The rear cover of the robot's spine, a formed ABS shell 2.8 thick, has to be held to a metal channel in front of it. The gap between the channel's rear face and the shell's inside is 23.2. We want a standoff at each of three heights.

At each place the shell has a 5 mm hole through it and the channel, 3 thick, has a 4.5 hole in line. A 4.2 x 13 tapping screw comes from the channel's front. Nothing may stand proud of the shell outside, because it faces the UV-C lamps and is wiped daily, and no screw may show there.

A hand pulling at the cover gives 100 N over the three; reckon with 50 N on one. Volume is 900 a year.

With no screw allowed outside, the standoff is glued to the shell and screwed only from the channel. ABS on ABS bonds well, so it is ABS too. The shape is round all along, and 900 a year is few enough to turn from rod without a mould.

The body is 23.1 long, which leaves 0.1 of the gap for glue. At 16 diameter it has about 180 mm² of bonded ring, so 50 N pulls with under 0.3 MPa. A spigot of 4.8 fits the shell's 5 mm hole and places the boss without a jig. It is 2.5 long and so ends 0.4 below the outer surface.

The screw passes 3 of channel and bites 10 deep. The 3.3 pilot hole goes 14 deep, so the tip never bottoms. The edge at the channel's end has a 0.5 chamfer.

The part in CadQuery (millimetres):

```python
"""Liner boss."""

import cadquery as cq

PILOT = {2.2: 1.7, 2.9: 2.3, 4.2: 3.3}
GLUE = 0.1
LINER_WALL = 2.8
LINER_BACK = -143
FRAME_T = 3
FRAME_Y = -172
BOSS_D, BOSS_PILOT, SPIGOT_HOLE, SPIGOT_L = 16, 14, 5, 2.5
LINER_BOSS_L = LINER_BACK - LINER_WALL - GLUE - FRAME_Y - FRAME_T
length = LINER_BOSS_L
spigot = SPIGOT_L

result = (
    cq.Workplane("XY")
    .circle(BOSS_D / 2)
    .extrude(length)
    .faces("<Z")
    .edges()
    .chamfer(0.5)
    .faces(">Z")
    .workplane()
    .circle(SPIGOT_HOLE / 2 - GLUE)
    .extrude(spigot)
    .faces("<Z")
    .workplane()
    .hole(PILOT[4.2], BOSS_PILOT)
)
```
